One of two fingers that close on a pepper from the sides and carry it to a crate. The datum is the servo's shaft: x toward the fruit, y outward, z down from the horn's face.

- Horn: 20.5 mm across, four M2 threads on a 16 mm circle at 45°.
- Fruit: 60 to 100 mm across, up to 350 g. The middle of a typical one, 85 mm across, is at x = 80, y = −15 mm.
- A rubber pad, 2 mm thick, 55 mm long and 46 mm high, lines the finger from z = −1 to −47 mm. Its face has a radius of 55 mm, centred at x = 80, y = −27.5 mm.
- The fruit must not drop if the grip loosens.
- Load: 41 N outward at x = 80 mm, halfway up the pad, when the servo stalls.
- The finger swings 34°.
- Wet leaves and sap; 400 a year.

The finger is a curved shell on an arm, with a lip below it. Printed in PA12 powder it comes out in one piece, light for the servo and without a mould for 400 a year.

The shell is 4 mm thick and follows the pad's back. The arm is 6 mm thick and runs on behind the whole shell as a rib 11 mm deep, so the shell does not open at its tip.

The arm is narrowest where it meets the rib, about 11 mm. At stall it bends there with 41 × 29 = 1,200 Nmm, or 10 MPa. The force acts 27 mm above the arm's middle, which adds about 10 MPa in twist and 8 MPa in bending. PA12 bears both.

A loosened grip would let the fruit slide down, so the lip slopes in under it at 45°, 14 mm in and 14 mm down. It carries the weight without a hard squeeze.

Four 2.4 mm holes take M2 screws into the horn.

The part in build123d (millimetres):

```python
"""Right finger. An arm from the horn that runs on as a rib behind the whole shell, and a lip below it."""

import math
from types import SimpleNamespace
from build123d import *

CLEARANCE = {2: 2.4, 2.5: 2.9, 3: 3.4, 4: 4.5, 5: 5.5, 6: 6.6, 8: 9, 10: 11}
GRIP = SimpleNamespace(w=28.5, h=46.5, d=34, axis=35.25, feet=((8, 0), (-8, 0)), horn_d=20.5, horn_t=2.5, horn_pcd=16, horn_m=2)
FINGER_Y, FINGER_R, FINGER_ARC, FINGER_H, FINGER_T, FINGER_ARM_T, FINGER_RIB, PAD_T = 15, 55, 55, 53, 4, 6, 11, 2
FRUIT_D = 85
FRUIT_REACH = 80
FINGER_LIP = 14  # it reaches under the fruit at 45 degrees, and carries it
DOWN = (Align.CENTER, Align.CENTER, Align.MAX)
FLIP = Rot(180, 0, 0)


def circle_of(pcd, count, z, first=0, facing=1):
    """Places on a pitch circle, their z pointing out of the face that they lie on."""
    return [Rot(0, 0, first + 360 * k / count) * Pos(pcd / 2, 0, z) * (Location() if facing > 0 else FLIP) for k in range(count)]


def bore(d, depth):
    Cylinder(d / 2, depth, align=DOWN, mode=Mode.SUBTRACT)


def horn_screws(servo, z):
    return circle_of(servo.horn_pcd, 4, z, 45)


FINGER_CENTRE, FINGER_HALF = (FRUIT_REACH, FRUIT_D / 2 - FINGER_Y - FINGER_R), math.degrees(FINGER_ARC / FINGER_R) / 2


def finger_arc(r0, r1):
    """A strip of the finger's curve, so far outside the face that meets the fruit; y = 0 is the finger's pivot."""
    with BuildSketch() as strip:
        with BuildLine():
            inner, outer = (CenterArc(FINGER_CENTRE, FINGER_R + r, 90 - FINGER_HALF, 2 * FINGER_HALF) for r in (r0, r1))
            Line(inner @ 0, outer @ 0)
            Line(inner @ 1, outer @ 1)
        make_face()
    return strip.sketch


with BuildPart() as piece:
    shell, rib = finger_arc(PAD_T, PAD_T + FINGER_T), finger_arc(PAD_T, PAD_T + FINGER_RIB)
    outer, inner = (Vector(v) for v in rib.vertices().sort_by(Axis.X)[:2])
    with BuildSketch():
        Circle(GRIP.horn_d / 2 + 1)
        Polygon((4, -GRIP.horn_d / 2), (inner.X, inner.Y), (outer.X, outer.Y), (-4, GRIP.horn_d / 2), align=None)
        add(rib)
    extrude(amount=FINGER_ARM_T, dir=(0, 0, 1))
    extrude(shell, FINGER_H - FINGER_ARM_T, dir=(0, 0, -1))
    with BuildSketch(Plane(Pos(*FINGER_CENTRE, FINGER_ARM_T) * Rot(0, 0, 90 - FINGER_HALF) * Plane.XZ.location)):
        r = FINGER_R + PAD_T
        Polygon((r, 0), (r + FINGER_RIB, 0), (r - FINGER_LIP + FINGER_T, FINGER_LIP), (r - FINGER_LIP, FINGER_LIP), align=None)
    revolve(axis=Axis((*FINGER_CENTRE, 0), (0, 0, 1)), revolution_arc=2 * FINGER_HALF)
    with Locations(*horn_screws(GRIP, FINGER_ARM_T)):
        bore(CLEARANCE[GRIP.horn_m], FINGER_ARM_T)

result = piece.part
```
